Welding wire is drawn from a spool on a stand, which is fixed to a platform of 4 mm steel plate. This is the stand's foot.

- Datum: the mast's axis. The mast is a 42 mm tube, welded on upright and closed at its top.
- Three sloping legs of 25 mm tube brace it. Their feet are welded on 175 mm from the axis, at 30°, 150° and 270°.
- If the wire jams, the feeder pulls the spool down with 900 N, towards a hole in the deck 280 mm from the axis, which tips the stand with about 250 N m.
- The stand must be removable, and both sides of the deck can be reached.
- 80 a year, in a dusty but dry shop.

The legs' feet reach to about 188 mm from the axis, so a 400 mm disc carries them with a little to spare for welding. A round blank has no corners to trip over.

The deck is only 4 mm thick, so the foot should spread the load rather than rely on the deck's stiffness. I take 6 mm S235, laser-cut. The legs bring most of the load down near the rim, so the disc itself bends little.

Three 9 mm holes for M8 lie on a 340 mm circle at 90°, 210° and 330°, midway between the legs, where a key has room. Tipping about the opposite rim, 250 N m pulls on the farthest screw with at most 250 / 0.37 = 680 N, far below what an M8 holds.

A 10 mm hole in the middle vents the mast, which would otherwise be sealed at both ends while it is welded.

The model, in OpenSCAD:

```openscad
// Reel base.

$fn = 360;

eps = 0.01;

clear_8 = 9;  // ISO 273
reel_base = [400, 6];
reel_bolts = ring(340, 3, 90);
centre = [[0, 0]];

function ring(diameter, count, start = 45) =
    [for (k = [0 : count - 1])
        diameter / 2 * [cos(start + k * 360 / count), sin(start + k * 360 / count)]];

// Holes that go through the piece.
module drill(points, d, depth) {
    for (p = points)
        translate([p[0], p[1], -eps])
            cylinder(d = d, h = depth + 2 * eps);
}

module disc(d, thickness) {
    cylinder(d = d, h = thickness);
}

difference() {
    disc(reel_base[0], reel_base[1]);
    drill(reel_bolts, clear_8, reel_base[1]);
    drill(centre, 10, reel_base[1]);
}
```
